- Sheet steel guards cover the drive chains along one side of a roll former. Pillars hold them off the machine's wall.
- The wall is steel, 20 mm thick. It can be tapped, but the pillar must go in from outside and not project behind it.
- The guard's inner face lies 113 mm from the wall's outer face. It has a 9 mm hole on the pillar's axis, and the sheet to be held is 2 mm thick, or 4 mm where two lie together.
- The guard comes off for service while the pillar stays in place.
- Each pillar carries up to 6 kg of guard. People may lean on the guard, toward the wall.
- Chains and sprockets run past; keep within 33 mm of the axis.
- Needed: 360 a year. Indoors, with dust and chain oil.

The pillar is a spacer with a thread at each end, turned from 19 mm hexagon bar. The bar's own flats take the spanner, so nothing has to be milled. Free-cutting steel suits a part that is all turning and threading, and zinc plating protects it.

An M10 stud, 16 mm long, screws into the wall and ends 4 mm short of its far side. A relief 3 mm wide and 7.7 mm in diameter lets the shoulder seat flat on the wall. From there the hexagon is 113 mm long.

The outer end has an M8 thread in a hole 20 mm deep. An M8 x 16 bolt holds one sheet or two without reaching the bottom, and the pillar stays put when the guard is taken off.

Six kilograms at the end make 59 N x 114 mm = 6.7 N m. Even if the relief carried all of this without help from the shoulder, it would see about 150 MPa.

The part in OpenSCAD (millimetres):

```openscad
// Chain guard pillar.

$fn = 96;

BED_W = 520;
BEAM_W = 110;
BEAM_X = (BED_W - BEAM_W) / 2;
WALL_T = 20;
WALL_OUT = BEAM_X + WALL_T / 2;
GUARD_T = 2;
GUARD_X = 330;
PILLAR_FLATS = 19;
PILLAR_STUD = 16;
PILLAR_BOLT = 8;
PILLAR_HOLE = 20;
SCREWED_END = [10, 7.7, 3];  // the stud's thread, and its relief's diameter and width
eps = 0.01;

length = GUARD_X - GUARD_T - WALL_OUT;

// A stud below a shoulder at z = 0.
module screwed_end(tip) {
    d = SCREWED_END[0];
    root = SCREWED_END[1];
    width = SCREWED_END[2];
    rotate_extrude()
        polygon([
            [0, tip], [d / 2 - 1, tip], [d / 2, tip + 1],
            [d / 2, -width], [root / 2, -width], [root / 2, eps], [0, eps]
        ]);
}

difference() {
    union() {
        cylinder(h = length, d = PILLAR_FLATS / cos(30), $fn = 6);
        screwed_end(-PILLAR_STUD);
    }
    translate([0, 0, length - PILLAR_HOLE])
        cylinder(h = PILLAR_HOLE + eps, d = PILLAR_BOLT);
}
```
